This part ends the downward travel of a lifting carriage on a 200 mm square column of S235 steel with a 4 mm wall. A 20 mm rubber buffer under the carriage comes down on it, centred 13 mm in front of the column's front face and 52 mm to one side of its centreline; contact must happen 300 mm above the column's lower end. If the limit switches fail, the drive and the carriage's weight press with up to 10 kN. During assembly the 52 kg carriage also stands on it before its drive is fitted. A nut flange on the carriage passes beside it and reaches 38 mm from the centreline. We build 60 a year, for a dusty welding shop.

The danger here is the column's thin wall, not the stop. At 10 kN, 13 mm out, the moment is 130 N m. A short block would put that into a small patch of 4 mm wall, so I make the root 150 mm long. Bending stress in the plate's root is 130,000 / (15 x 150² / 6) = 2.3 MPa, so it pulls on the wall with at most 2.3 x 15 = 35 N/mm. The wall is much nearer its limit: a strip of it 1 mm wide, held at the column's side walls 44 and 148 mm away, gives way at 2 x (235 x 4² / 4) x (1/44 + 1/148) = 55 N/mm. It holds, even without help from the strips beside it.

The part is a single laser-cut plate of 15 mm S235, standing on edge, welded to the column and painted with it. Its top stands out 22 mm, to within 1 mm of the buffer's outer edge. Below that it tapers to 6 mm at the toe, because the moment fades downward.

Centred under the buffer, the plate begins 44.5 mm from the column's centreline and clears the passing nut flange by 6.5 mm.

The part in build123d (millimetres):

```python
"""Lower stop, drawn lying flat. x runs out from the column's front face; y points up, and y = 0 is the top, 300 above the column's lower end;
z runs away from the column's centreline, and z = 0 lies 44.5 from it."""

from build123d import *

LUG_W = 22
LUG_L = 150
LUG_T = 15
LUG_TOE = 6


def outline(points, plane=Plane.XY):
    """A sketch of straight sides that faces the way its plane does."""
    turn = sum(a[0] * b[1] - b[0] * a[1] for a, b in zip(points, [*points[1:], points[0]]))
    with BuildSketch(plane) as sketch:
        Polygon(*(points if turn > 0 else points[::-1]), align=None)
    return sketch.sketch


with BuildPart() as part:
    extrude(outline([(0, 0), (LUG_W, 0), (LUG_W, -LUG_W), (LUG_TOE, -LUG_L), (0, -LUG_L)]), LUG_T)

result = part.part
```
